- Sits on the tip of a table clamp's screw: spreads the thrust into a plastic pad, and stops the screw when the clamp is run fully open.
- Datum: the screw's shoulder, 8 mm across, at z 0; z runs up.
- Spigot above it: 5 mm across, 4.3 mm long, with a groove 3.6 mm across from z 1 to 2.8. The washer must turn on it and never come off.
- Pad: seat 25.2 mm across and 3 mm deep; its skirt hangs 0.9 mm below the washer's edge.
- Stop: a flat aluminium boss, 19 mm across, round the M8 thread. The washer must land there before the pad does.
- Thrust up 1200 N; pull at the stop about 1400 N.
- Damp kitchen. 50,000 a year.

Both loads pass through a small ring round the spigot, so the washer is S355 steel, 3 mm thick, pierced, dished and blanked in a progressive die and zinc plated.

At 25 mm across it fills the pad's seat. Its middle, 12 mm wide, is sunk by 1.5 mm. It therefore lands on the boss while the pad's skirt is still 0.6 mm clear.

The hole is 5.3 mm, free on the spigot. After fitting, a 7 mm ring punch sinks the top by 0.5 mm and closes the hole to a 4.1 mm lip inside the groove. The lip keeps 0.3 mm of axial play, so the washer still turns.

At the spigot's edge the lip is about 1.07 mm thick: 1400 N over π × 5 × 1.07 mm² is 83 MPa in shear, well within the steel. The staking itself still has to be proved by pulling samples.

The part in FreeCAD (millimetres):

```python
"""Pad washer. Spreads the thrust of the clamp screw over the pad and stops the open clamp; staked loosely into the spigot's groove."""

import FreeCAD as App
import Part
from FreeCAD import Vector

STAKE_D, STAKE_DEPTH, LIP_D, LIP_T = 7, 0.5, 4.1, (1.2, 0.7)  # a ring punch closes the washer's hole to a lip, so thick at root and tip
WASHER_D, WASHER_T, WASHER_HOLE = 25, 3, 5.3
DISH_D, DISH = 12, 1.5  # the washer's sunk middle lands on the lug before the pad meets the frame

hole, top = WASHER_HOLE / 2, WASHER_T - STAKE_DEPTH
underside = [(DISH_D / 2, 0), (DISH_D / 2 + DISH, DISH), (WASHER_D / 2, DISH)]
upside = [(r, z + WASHER_T) for r, z in reversed(underside)]
stake = [(STAKE_D / 2, WASHER_T), (STAKE_D / 2, top)]
lip = [(LIP_D / 2, top), (LIP_D / 2, top - LIP_T[1]), (hole, top - LIP_T[0])]

outline = [(hole, 0), *underside, *upside, *stake, *lip, (hole, 0)]
profile = Part.Face(Part.makePolygon([Vector(r, 0, z) for r, z in outline]))
result = profile.revolve(Vector(0, 0, 0), Vector(0, 0, 1), 360)

Part.show(result)
```
